The hub joins tyre and axle of a toy car's driven wheel, and must let go before the gears break when a child pushes the car. Positions in mm from the tyre's middle plane, outward positive.

- Tyre: silicone, 24 outside, with an inner groove 3 wide and 19 in diameter between two lips.
- Axle journal: 3.2 in diameter, from 0.25 to 2.65, where a 4.8 head begins.
- Clutch wheel, fixed on the axle: nylon, radius 3.8, from -2.55 to 0.25, its outer edge chamfered by 0.6. It has 12 notches with 50° flanks and a 0.2 flat at radius 3.41.
- Must carry the motor's 24 mN m, and slip below 73.
- Wheel load 26 N, up to 86 N at worst.
- The clutch wheel is pushed in from the inner side, at any angle.
- 60,000 a year.

Weight and torque take separate paths. The weight goes through a bore of 3.3 mm, 2.3 mm long, onto the journal. The tyre's middle lies 0.3 mm inboard of that bore, so its inner end bears most. The torque goes through three spring fingers whose noses lie in the notches.

Each finger runs from the rim past the clutch wheel, in a window of the web. It is 0.9 mm thick, 3 mm wide and about 7.3 mm long. To slip, a finger must be bent out by 0.46 mm in all: 3EI x 0.46/L³ gives about 1.8 N, at 1.2% strain. Acetal takes that again and again, which is why it is chosen. Three noses on 50° flanks give 28 to 49 mN m, depending on friction; that range should be tested.

At rest the noses press 0.07 mm into the notches, so there is no rattle. The clutch wheel's chamfer is deeper than the lift, so it spreads the fingers as it goes in.

The rim is 19.6 mm across and 3 mm wide; it stretches the tyre by 3%. Fingers, web and rim come from one injection mould without slides.

CAD program (CadQuery, mm):

```python
"""Wheel hub. It sits free on the axle's journal. Each of its fingers runs from the rim to the clutch wheel, in a window of the web."""

import math
import cadquery as cq

RIB_T = 1.2
HUB_D = 19.6
HUB_W = 3
JOURNAL_D = 3.2
HUB_END, HUB_PLAY = 2.6, 0.1  # the end of the hub's boss, from the wheel's middle, and its play. The journal bears the car; the fingers give by that play with 0.2 N
CLUTCH_R = 3.8
CLUTCH_FLANK = 50
FINGERS = 3
FINGER_T = 0.9
FINGER_GAP = 0.2
FINGER_LIFT = 0.46
FINGER_TIP = 0.2
HUB_WEB_Z = HUB_W / 2 - RIB_T


def clutch_nose(tip):
    """The corners of a finger's nose, or the notch for it, on +x with its tip at that radius."""
    end = CLUTCH_R + FINGER_GAP + 0.1
    half = FINGER_TIP / 2 + (end - tip) / math.tan(math.radians(CLUTCH_FLANK))
    return [(tip, FINGER_TIP / 2), (tip, -FINGER_TIP / 2), (end, -half), (end, half)]


def around(body):
    """The body once for each finger, around the axle."""
    result = body
    for i in range(1, FINGERS):
        result = result.union(body.rotate((0, 0, 0), (0, 0, 1), i * 360 / FINGERS))
    return result


bore, r, w = (JOURNAL_D + HUB_PLAY) / 2, HUB_D / 2, HUB_W / 2
boss, inside, finger = bore + RIB_T, r - RIB_T, CLUTCH_R + FINGER_GAP
nose = clutch_nose(CLUTCH_R - FINGER_LIFT)

hub = (
    cq.Workplane("XZ")
    .polyline([(bore, HUB_WEB_Z), (inside - 0.05, HUB_WEB_Z), (inside, -w), (r - 0.3, -w), (r, -w + 0.3), (r, w), (boss, w), (boss - 0.05, HUB_END),
               (bore + 0.3, HUB_END), (bore, HUB_END - 0.3)])
    .close()
    .revolve(360, (0, 0, 0), (0, 1, 0))
)
window = (
    cq.Workplane("XY", origin=(finger - 1, -1.8, HUB_WEB_Z))
    .box(FINGER_T + 2, HUB_D, RIB_T, centered=False)
    .intersect(cq.Workplane("XY").workplane(offset=HUB_WEB_Z).circle(inside - 0.05).extrude(RIB_T))
)
arm = (
    cq.Workplane("XY", origin=(finger, -0.8, -w))
    .box(FINGER_T, HUB_D, HUB_W, centered=False)
    .intersect(cq.Workplane("XY").circle(inside + 0.5).extrude(w, both=True))
    .union(cq.Workplane("XY").workplane(offset=-w).polyline(nose).close().extrude(w + HUB_WEB_Z))
)

result = hub.cut(around(window)).union(around(arm))
```
